We need 15,000 fronts a year for shallow drawers that are pulled open with the fingers anywhere along their width. The drawers sit at 78 mm pitch in an opening 600 mm wide. The box, 571 mm wide, offers a front lap and two side tabs in one vertical plane for welding, and this plane is the datum. The posts' front faces lie 7.2 mm ahead of it; the pull may reach 30 mm ahead. Fingers need 15 mm of room. A plastic grip, 194 mm wide and 2 mm thick, saddles the top and pull; its two barbs, 12 mm wide, stand 90 mm either side of the centre, with shoulders 11 mm below the top edge, and snap 0.8 mm forward into the front.

Front and pull can be one sheet: 1.2 mm DC01, 596 mm wide and 74 mm high. That leaves 2 mm at each post and 4 mm between rows, half of which the grip uses.

The top runs 20 mm forward and rolls over at an inside radius of 11 mm into a skirt that ends 33 mm down. Between front and skirt there are 20 - 2 x 1.2 = 17.6 mm for the fingers, and more lower down, as the skirt leans out by 8 degrees. It reaches 24.6 mm ahead of the datum. Its lower corners are rounded, since hands and sleeves pass them. Fingers hook behind its lower edge along the whole width, and a burr on bare blanked sheet, 1.2 mm thick, would cut them. A note on the drawing therefore has this edge, corners included, deburred and rounded to 0.3 mm on both sides, while the blank is still flat.

A 12 mm foot turned back along the bottom stiffens the long edge. Two slots of 14 x 5 mm take the grip's barbs and start 0.6 mm above their shoulders, so that they can snap in. The quantity pays for a compound blanking die; once the skirt's edge is rounded, the lip is rolled first, then foot and top are folded.

CAD program (CadQuery, mm):

```python
"""Shallow front."""

from math import cos, radians, sin, tan
import cadquery as cq

FRAME = 1.2
LAP = 12  # how far the foot reaches behind the front
OPENING_X = 300
PITCH = 78
GAP = 4
FRONT_X = OPENING_X - 2
LIP_OUT, LIP_H, LIP_R, LIP_LEAN, LIP_END = 20, 33, 11, 8, 44
LEAN = tan(radians(LIP_LEAN))
BARB_L = 12
BARB_X = 90
BARB_DROP = 11
BARB_PLAY = 0.6

SKIRT = cq.Plane((0, -LIP_OUT, 0), (1, 0, 0), (0, -1, LEAN))  # outer face of the lip's straight part


def round_ends(half, start, edge):
    """What is cut from both lower corners of a lip, through its skirt."""
    return (
        cq.Workplane(SKIRT)
        .moveTo(0, -edge)
        .lineTo(half - LIP_END, -edge)
        .tangentArcPoint((half, -start), relative=False)
        .lineTo(half + 1, -start)
        .lineTo(half + 1, -edge - 5)
        .lineTo(0, -edge - 5)
        .close()
        .extrude(2, both=True)
        .mirror("YZ", union=True)
    )


pitches = 1

bottom = GAP - pitches * PITCH

# bend between the top and the leaning lip
c, s = cos(radians(LIP_LEAN)), sin(radians(LIP_LEAN))
outer_r = LIP_R + FRAME
bend_y = -LIP_OUT + outer_r * tan(radians(90 - LIP_LEAN) / 2)
lip_y = -LIP_OUT - LIP_H * LEAN

part = (
    cq.Workplane("YZ")
    .moveTo(LAP, bottom + FRAME)
    .lineTo(FRAME, bottom + FRAME)
    .tangentArcPoint((0, bottom + 2 * FRAME), relative=False)
    .lineTo(0, -2 * FRAME)
    .tangentArcPoint((-2 * FRAME, 0), relative=False)
    .lineTo(bend_y, 0)
    .tangentArcPoint((bend_y - outer_r * c, -outer_r + outer_r * s), relative=False)
    .lineTo(lip_y, -LIP_H)
    .lineTo(lip_y + FRAME * c, -LIP_H - FRAME * s)
    .lineTo(bend_y - LIP_R * c, -outer_r + LIP_R * s)
    .tangentArcPoint((bend_y, -FRAME), relative=False)
    .lineTo(-2 * FRAME, -FRAME)
    .tangentArcPoint((-FRAME, -2 * FRAME), relative=False)
    .lineTo(-FRAME, bottom + 2 * FRAME)
    .tangentArcPoint((FRAME, bottom), relative=False)
    .lineTo(LAP, bottom)
    .close()
    .extrude(FRONT_X, both=True)
)
# by a note on the drawing, the lip's lower edge, corners included, is deburred and rounded to 0.3 on both sides in the flat blank
part = part.cut(round_ends(FRONT_X, LIP_R, LIP_H))

# for the grip's barbs
barb_slots = (
    cq.Workplane("XZ")
    .pushPoints([(x, BARB_PLAY - BARB_DROP - 5 / 2) for x in (-BARB_X, BARB_X)])
    .rect(BARB_L + 2, 5)
    .extrude(FRAME)
    .edges("|Y")
    .fillet(0.6)
)
part = part.cut(barb_slots)

result = part
```
